The ball screw of a vertical axis hangs in two angular-contact bearings, in a block bolted up under a top plate. A ring between bearings and plate clamps the bearings and centres the block.

Heights are from the upper bearing's top face:
- The block's bore is 26 mm and ends at 11.85 mm.
- The top plate has a 26 mm recess, 2 mm deep, with a 23.5 mm hole through its floor.
- With the screws tight, block and plate stay 0.1 to 0.2 mm apart, so that the force goes through the bearings.
- Touch only the bearing's outer ring, whose face begins at 21.5 mm diameter.
- A nut turns inside, 18.5 mm across its corners and up to 8 mm high.
- The four screws clamp with up to 10 kN together; the axis adds 1 kN.
- 300 a year.

The gap sets the length. The block ends 11.85 mm above the bearing and the recess is 2 mm deep, so a 14 mm ring leaves 0.15 mm between block and plate. That holds for bearings of the full 8 mm. Each may be up to 0.12 mm narrower, and a pair 0.24 mm lower would let the block meet the plate and leave the bearings loose. So 14 mm is only the nominal length: each ring is cut to the measured height of the block's end above its bearing, plus the measured depth of the recess, plus 0.15 mm. The screws then always pull on the bearings.

Outside it is 25.96 mm, which slips into both 26 mm bores with 0.02 mm a side and centres one on the other. A 0.3 mm chamfer on the lower edge helps it into the block. The bore is 21.5 mm: it stays on the bearing's outer ring and clears the nut's corners by 1.5 mm.

The narrowest contact is at the top, between 23.5 and 25.96 mm, or 95 mm². With 11 kN it sees about 115 MPa, which 6061-T6 carries.

It is turned from tube and parted off at 15 mm. The second face is then cut to the measured length, within 0.03 mm, in soft jaws, because the length decides the gap.

The part in CadQuery (millimetres):

```python
"""Thrust ring. Clamps the bearings' outer rings, and centres their block under the top block."""

import cadquery as cq

THRUST_D = 26
THRUST_W = 8
THRUST_BLOCK = (42, 32, 34)
THRUST_LIP = 6
THRUST_PILOT = 2
THRUST_RING_BORE = 21.5
THRUST_RING_L = THRUST_BLOCK[2] - THRUST_LIP - 2 * THRUST_W + THRUST_PILOT


def turned(*outline):
    """The solid of an outline (diameter, z) about z."""
    return (
        cq.Workplane("XZ")
        .polyline([(d / 2, z) for d, z in outline])
        .close()
        .revolve(360, (0, 0), (0, 1))
    )


d = THRUST_D - 0.04
result = turned((THRUST_RING_BORE, 0), (d - 0.6, 0), (d, 0.3), (d, THRUST_RING_L), (THRUST_RING_BORE, THRUST_RING_L))
```
